Three of these are used in every board feeder, 12,000 a year, each to drive one feed roller by a 04C chain (6.35 mm pitch, 3.3 mm rollers, 3.1 mm between the inner plates, plates 6 mm high). It sits on a 10 mm shaft end with a flat 3.5 mm from the axis, between a shoulder and a retaining ring 10.1 mm apart, with the chain midway. The roller's sprocket has 15 teeth and must turn at the same speed. Torque reaches 4.2 Nm at about 50 rpm, with little grease and some wood dust.

Equal speed fixes 15 teeth, which puts the chain's pins on a radius of 15.3 mm and its pull at 4.2 Nm / 15.3 mm = 275 N. The teeth are 2.8 mm thick, to run between plates 3.1 mm apart.

With 12,000 a year and only a few levels along the axis, pressing and sintering beats cutting teeth. The D-shaped bore comes out of the same press, so there is no keyway to broach. It is 10.06 mm across, with 0.05 mm of play at the flat. Hardening to 50 HRC makes up for the poor lubrication.

The hub is 10 mm long and fills the seat, so the ring alone keeps the chain in line. It is 18 mm across, and the chain's plates pass 2.9 mm outside it.

The part in OpenSCAD (millimetres):

```openscad
// Pinion.

$fn = 96;

PITCH = 6.35;  // ISO 606 chain 04C
ROLLER = 3.3;
TEETH = 15;
ARM_LINKS = 26;  // from shaft to roller
TOOTH_T = 2.8;
SHAFT_Y = 54;
PINION_SEAT = 10;
PINION_FLAT = 3.5;
PINION_W = 10;
PINION_HUB = 18;
ROLLER_Y = 36.5;
SWING_L = (ARM_LINKS - TEETH) / 2 * PITCH;
DROOP = asin((SHAFT_Y - ROLLER_Y) / SWING_L);
eps = 0.01;

function polar(r, angle) = r * [cos(angle), sin(angle)];

// A circle with a flat toward +y.
module d_shape(d, flat) {
    difference() {
        circle(d = d);
        translate([-d / 2, flat]) square(d);
    }
}

function pitch_radius(pitch, teeth) = pitch / 2 / sin(180 / teeth);

// A gap lies toward +y, or so far turned from there.
module sprocket_outline(pitch, roller, teeth, turn = 0) {
    r = pitch_radius(pitch, teeth);
    step = 360 / teeth;
    seat = 0.505 * roller + 0.069 * pow(roller, 1 / 3);  // the widest roller seat of ISO 606
    tip = r + 0.19 * pitch;
    polygon([
        for (k = [0 : teeth - 1])
            let (a = 90 + turn + k * step)
            each [
                polar(tip, a - step / 2 + 2.5),
                for (side = [62 : -4 : -62]) polar(r, a) + polar(seat, a + 180 + side),
                polar(tip, a + step / 2 - 2.5)
            ]
    ]);
}

module sprocket() {
    difference() {
        union() {
            linear_extrude(TOOTH_T, center = true)
                sprocket_outline(PITCH, ROLLER, TEETH, -DROOP);
            cylinder(d = PINION_HUB, h = PINION_W, center = true);
        }
        linear_extrude(PINION_W + 2 * eps, center = true)
            d_shape(PINION_SEAT + 0.06, PINION_FLAT + 0.05);
    }
}

sprocket();
```
